Design the housing that holds a water-jet shaft's bearings and seals and joins the pump's duct to its motor mount; 400 a year. The duct's face is z = 0, with the motor towards minus. The duct has a 26 mm bore, opening to 26.3 mm at its mouth and 16 mm deep, and four M4 threads on a 37 mm circle. The motor mount has a 46 mm pilot bore, an 82 mm flange and four M4 screws on a 72 mm circle. On both circles the screws stand at 45° to the vertical. Two 608 bearings (8 × 22 × 7) lie from z = -19 to -5, kept in by a 22 mm bore circlip. Two 12 × 19 × 5 shaft seals lie from 3 to 13. The shaft turns at 7,500 rpm and pushes forward with 200 N. Fresh water stands behind the seals, and any that passes them must not reach the bearings.

All the fits share one axis, so the piece is turned from 6061-T6, then drilled and anodised.

A 25.9 mm spigot enters the duct. Its O-ring groove is 1.5 mm deep, which squeezes a 2 mm cord by about 18% and leaves nearly 2 mm of wall over the seals. On the other side a short 46 mm pilot centres the motor mount.

The bearings rest against a shoulder at z = -5. Forward thrust goes to the circlip; its groove, 0.5 mm deep, sees 200 / (π × 22.5 × 0.5) = 6 MPa.

Between seals and bearings is a 20 mm chamber. Four 3 mm holes lead out of it through the flange, 90° apart, so one points down whichever way the carrier is screwed on.

The part in CadQuery (millimetres):

```python
"""Bearing carrier."""

import cadquery as cq

CORD_GROOVE_W = 2.65
CORD_GROOVE_DEPTH = 1.5
SPIGOT_GROOVE = 7
LAND_D = 12
BEARING_D, BEARING_W, BEARING_SEAT = 22, 7, -5  # two 608
BEARING_FRONT = BEARING_SEAT - 2 * BEARING_W
BORE_CLIP_GROOVE_D = 23
BORE_CLIP_GROOVE_W = 1.1
LIP_SEAL_D = 19
LIP_SEAL_SEAT = 13
LEAK_ROOM_D, LEAK_HOLE_D, LEAK_HOLE_AT = 20, 3, -3  # what passes the seals runs off before it reaches the bearings
SPIGOT_D, SPIGOT_L, CARRIER_D, CARRIER_T, CARRIER_FRONT, CARRIER_HUB_D, CARRIER_PCD, PILOT_L = 26, 15, 82, 7, -22, 29, 37, 2
LANTERN_BORE = 46
LANTERN_PCD = 72
PILOT_D = LANTERN_BORE - .04
# turned contours (diameter, z), from the lower end up, with their chamfers drawn
CARRIER_OUT = [
    (CARRIER_HUB_D - 1, CARRIER_FRONT), (CARRIER_HUB_D, CARRIER_FRONT + .5),
    (CARRIER_HUB_D, -CARRIER_T - PILOT_L),
    (PILOT_D - 1, -CARRIER_T - PILOT_L), (PILOT_D, -CARRIER_T - PILOT_L + .5),
    (PILOT_D, -CARRIER_T),
    (CARRIER_D - 1, -CARRIER_T), (CARRIER_D, -CARRIER_T + .5),
    (CARRIER_D, -.5), (CARRIER_D - 1, 0),
    (SPIGOT_D - .1, 0),
    (SPIGOT_D - .1, SPIGOT_L - 1), (SPIGOT_D - .1 - 2, SPIGOT_L),
]
CARRIER_IN = [
    (BEARING_D + 1, CARRIER_FRONT), (BEARING_D, CARRIER_FRONT + .5),
    (BEARING_D, BEARING_SEAT), (LEAK_ROOM_D, BEARING_SEAT),
    (LEAK_ROOM_D, 0), (LIP_SEAL_D, 2),
    (LIP_SEAL_D, LIP_SEAL_SEAT), (LAND_D + 2, LIP_SEAL_SEAT),
    (LAND_D + 2, SPIGOT_L),
]
CLEAR = {3: 3.4, 4: 4.5, 5: 5.5, 6: 6.6, 8: 9, 12: 12.2, 16: 16.5, 22: 22.5}  # clearance holes

cord_groove = (
    cq.Workplane("XY", origin=(0, 0, SPIGOT_GROOVE - CORD_GROOVE_W / 2))
    .circle((SPIGOT_D + 1) / 2)
    .circle((SPIGOT_D - .1) / 2 - CORD_GROOVE_DEPTH)
    .extrude(CORD_GROOVE_W)
)
clip_groove = (
    cq.Workplane("XY", origin=(0, 0, BEARING_FRONT - BORE_CLIP_GROOVE_W))
    .circle(BORE_CLIP_GROOVE_D / 2)
    .extrude(BORE_CLIP_GROOVE_W)
)

carrier = (
    cq.Workplane("XZ")
    .polyline([(d / 2, z) for d, z in CARRIER_OUT + CARRIER_IN[::-1]])
    .close()
    .revolve(360, (0, 0, 0), (0, 1, 0))
    .cut(cord_groove)
    .cut(clip_groove)
)

carrier = (
    carrier.copyWorkplane(cq.Workplane("XY"))
    .polarArray(CARRIER_PCD / 2, 45, 360, 4)
    .hole(CLEAR[4])
)
carrier = (
    carrier.copyWorkplane(cq.Workplane("XY"))
    .polarArray(LANTERN_PCD / 2, 45, 360, 4)
    .hole(4)  # M4
)

# four leak holes: one points down, however the carrier is turned
for plane in ("YZ", "XZ"):
    carrier = carrier.cut(
        cq.Workplane(plane, origin=(0, 0, LEAK_HOLE_AT))
        .circle(LEAK_HOLE_D / 2)
        .extrude(CARRIER_D, both=True)
    )

result = carrier
```
